Hold a small worm gearmotor upright on a chassis plate so that its pinion meshes with an axle gear. Measure from the motor's shaft axis, 39.6 mm above the chassis, and from the motor's mounting face.

The motor has a 14 mm pilot and four M4 threads, 30 mm to one side of the shaft and 10 mm to the other, each 14 mm above and below. Its shaft points away from the motor, with the pinion teeth about 11 mm off the mounting face. A 14 mm axle crosses the mounting plane on the 10 mm side, 26.7 mm away and 13.6 mm lower. The chassis has two M6 threads on the pinion side, 23 mm from the mounting face, 19 and 36 mm towards the 30 mm side.

The gear centres must adjust by at least 0.5 mm either way. At the motor's full 1.5 N m, the 10 mm pitch radius gives 150 N at the teeth. Headroom is 70 mm above the chassis. Yearly need: 400.

The job is an upright face and a foot, so one fold in 3 mm steel sheet does it, laser-cut and zinc plated. The wall is 62 mm high and 64 mm wide. It ends 18 mm from the shaft on the axle's side, which leaves 1.7 mm to the axle.

The wall has a 14.3 mm hole for the pilot and four 4.5 mm screw holes. The foot is 34 mm long and points to the pinion side, where the chassis threads are. Its two holes are slots, 6.6 mm wide with 2 mm between centres. Sliding the bracket 1 mm either way changes the gear centres by about 0.9 mm, enough to set the backlash.

The 150 N acts 11 mm off the wall, so it bends it with 1.65 N m. Across the pilot hole about 50 × 3 mm of section is left, and the stress there is some 22 MPa.

The model, in build123d:

```python
"""Motor bracket. X runs from the mounting face toward the motor, Y from the shaft toward the axle, Z up from the chassis: the shaft lies at Z = 39.6."""

from collections import namedtuple
from math import radians, sin
from build123d import *

CLEAR = {3: 3.4, 4: 4.5, 5: 5.5, 6: 6.6}
MODULE = 1
BRACKET = 3
X, Y, Z = Vector(1, 0, 0), Vector(0, 1, 0), Vector(0, 0, 1)
RUNNER_T = 10
SINK = 4
TREAD_Z = RUNNER_T - SINK
WHEEL_D = 84
AXLE_Z = TREAD_Z + WHEEL_D / 2
BELLY, CHASSIS_T = TREAD_Z + 8, 8  # 8 mm of ground clearance
FLOOR = BELLY + CHASSIS_T
GEAR_TEETH = 40
PINION_TEETH = 20
MESH_ANGLE = 27
CENTRES = MODULE * (GEAR_TEETH + PINION_TEETH) / 2
MOTOR_Z = AXLE_Z + CENTRES * sin(radians(MESH_ANGLE))
MOTOR_PILOT = 14
MOTOR_SCREWS = [(y, z) for y in (-30, 10) for z in (-14, 14)]
MOUNT_Y, MOUNT_TOP, MOUNT_FOOT, MOUNT_SLOT = (-46, 18), 62, 34, 2
MOUNT_PATH = [(-MOUNT_FOOT, 0), (0, 0), (0, MOUNT_TOP)]
MOUNT_SCREWS = [(-23, -36), (-23, -19)]
Drilling = namedtuple("Drilling", "at along d depth mouth tap tap_depth reamed seat", defaults=(0, 0, 0, False, None))
ON_BASE = (Align.CENTER, Align.CENTER, Align.MIN)


def plain(at, along, d, depth, mouth=0):
    return Drilling(Vector(at), along, d, depth, mouth)


def drill(holes):
    """Cuts the holes in the part that is being built."""
    for hole in holes:
        wide = hole.tap or hole.d
        with Locations(Plane(hole.at, z_dir=hole.along)):
            Cylinder(hole.d / 2, hole.depth, align=ON_BASE, mode=Mode.SUBTRACT)
            if hole.tap:
                Cylinder(hole.tap / 2, hole.tap_depth, align=ON_BASE, mode=Mode.SUBTRACT)
            if hole.mouth:
                Cone(hole.mouth / 2, wide / 2, (hole.mouth - wide) / 2, align=ON_BASE, mode=Mode.SUBTRACT)
            if hole.seat:
                Cylinder(hole.seat[0] / 2, hole.seat[1], align=ON_BASE, mode=Mode.SUBTRACT)


def outline(corners, plane=Plane.XY):
    """A closed sketch through corners (x, y) or (x, y, radius)."""
    with BuildSketch(plane) as sketch:
        Polygon(*[corner[:2] for corner in corners], align=None)
        for x, y, radius in (corner for corner in corners if len(corner) == 3):
            fillet(sketch.vertices().sort_by_distance((x, y, 0))[0], radius)
    return sketch.sketch


def folded(path, thickness, plane):
    """Section of a sheet whose outer face follows a path that turns left at each bend."""
    ways = [(Vector(b) - Vector(a)).normalized() for a, b in zip(path, path[1:])]
    normals = [Z.cross(way) for way in [ways[0], *ways, ways[-1]]]
    inner = [Vector(p) + (m + n) * (thickness / (1 + m.dot(n))) for p, m, n in zip(path, normals, normals[1:])]
    inner = [(p.X, p.Y) for p in reversed(inner)]
    return outline([path[0], *((*p, 2 * thickness) for p in path[1:-1]), path[-1], inner[0], *((*p, thickness) for p in inner[1:-1]), inner[-1]], plane)


with BuildPart() as bracket:
    extrude(folded(MOUNT_PATH, BRACKET, Plane.XZ.offset(-MOUNT_Y[0])), MOUNT_Y[1] - MOUNT_Y[0], dir=Y)
    drill(plain((0, y, MOTOR_Z - FLOOR + z), -X, CLEAR[4], BRACKET) for y, z in MOTOR_SCREWS)
    drill([plain((0, 0, MOTOR_Z - FLOOR), -X, MOTOR_PILOT + 0.3, BRACKET)])
    with BuildSketch():  # slots to set the backlash
        with Locations(*MOUNT_SCREWS):
            SlotCenterToCenter(MOUNT_SLOT, CLEAR[6], rotation=90)
    extrude(amount=BRACKET, mode=Mode.SUBTRACT)

result = bracket.part
```
